Under the left wing (as seen from the front) of a small UAV, a flush lid closes the servo bay and also carries the servo. With the hinge line's inboard end as datum (x outboard along it, y forward, z up), the opening runs from x 61.6 to 140.4 and y 41.6 to 104.4 with rounded corners, its ledge lies at z −3.6, 1.2 mm above the outer skin, and it takes 2.2 mm tapping screws at x 67 and 135, y 47 and 99; the servo lies flat, 12 mm thick, its body from y 66.5 to 89.5, its lugs seated at x 112 with screw holes at y 64 and 92, z 2.4, and its 10.5 mm arm swings 45° each way about y 72 at x 125 and pokes out below with a 5.8 mm wide clevis, which with its nut reaches 17.6 mm aft of its pin; the pin's head stands out another 1.3 mm on the outboard side. The rod pulls with up to 37 N, and 120 lids are needed a year.

Lid and servo mount are one piece, so the servo can be fitted and its rod pinned on the bench. Sintered PA12 makes the plate and its posts together.

The plate is 78 × 62 × 1.2 mm: flush with the skin, with 0.4 mm of play all round. Four 2.6 mm holes pass the tapping screws.

Two posts, 7 mm deep and 10 mm high, stand behind the lugs with 1.7 mm pilot holes. They flank the servo's body with 0.2 mm of play, so the rod's fore-and-aft pull goes into the posts' sides. The screws take the servo's torque: 250 N·mm / 28 mm = 9 N at each lug. The rod runs 13 mm outboard of the lugs' seats, so it also pulls one screw outward with 37 N × 13 mm / 28 mm = 17 N; on 4.5 mm of thread that is 0.6 N/mm² of shear, which PA12 bears easily.

A slot of 9.3 × 39 mm lets arm and clevis swing. It reaches from y 45.5 to 84.5 and leaves 3.5 mm of plate at the rear edge.

The part in build123d (millimetres):

```python
"""Servo cover left."""

from functools import cache
from build123d import *

LINK_X = 125
SERVO_Y = -72
SERVO_THICK, SERVO_LUGS, SERVO_LUG_Z = 12, (-20, 8), (-13, -11)
COVER_X, COVER_Y, COVER_Z, COVER, COVER_EDGE = (62, 140), (-104, -42), -4.8, 1.2, 5
SERVO_Z = COVER_Z + COVER + SERVO_THICK / 2
CLEVIS_WIDTH = 5.8


def facing(origin, way, x_way=None):
    return Plane(origin, x_dir=x_way, z_dir=way).location


COVER_SCREWS = [(x, y) for x in (COVER_X[0] + COVER_EDGE, COVER_X[1] - COVER_EDGE) for y in (COVER_Y[0] + COVER_EDGE, COVER_Y[1] - COVER_EDGE)]
IN = (-1, 0, 0)
ON_FLOOR = (Align.CENTER, Align.CENTER, Align.MIN)
FAR = 100  # beyond the skin


def block(xs, ys, zs=(-FAR, FAR), mode=Mode.ADD):
    with Locations(tuple(sum(ends) / 2 for ends in (xs, ys, zs))):
        Box(*(abs(b - a) for a, b in (xs, ys, zs)), mode=mode)


def rod(start, way, length, d, mode=Mode.ADD):
    with Locations(facing(start, way)):
        Cylinder(d / 2, length, align=ON_FLOOR, mode=mode)


def cover_outline(z, grow):
    with BuildSketch(Plane.XY.offset(z)) as plan:
        with Locations((sum(COVER_X) / 2, sum(COVER_Y) / 2)):
            RectangleRounded(COVER_X[1] - COVER_X[0] + 2 * grow, COVER_Y[1] - COVER_Y[0] + 2 * grow, COVER_EDGE + grow)
    return plan.sketch


@cache
def make_servo_cover_right():
    top = COVER_Z + COVER
    with BuildPart() as part:
        extrude(cover_outline(COVER_Z, 0), amount=COVER)
        for lug, way in zip(SERVO_LUGS, (-1, 1)):
            y, face = SERVO_Y + lug, LINK_X + SERVO_LUG_Z[0]
            block((face - 7, face), (y - way * 2.3, y + way * 3), (top, SERVO_Z + 4))
            rod((face, y, SERVO_Z), IN, 7, 1.7, Mode.SUBTRACT)
        with BuildSketch(Plane.XY.offset(COVER_Z)):
            with Locations((LINK_X + 0.8, SERVO_Y + 7)):
                RectangleRounded(CLEVIS_WIDTH + 3.5, 39, 2)
            with Locations(COVER_SCREWS):
                Circle(1.3)
        extrude(amount=COVER, mode=Mode.SUBTRACT)
    return part.part


piece = make_servo_cover_right()
plane = Plane.XZ

with BuildPart() as part:
    add(piece.mirror(plane))

result = part.part
```
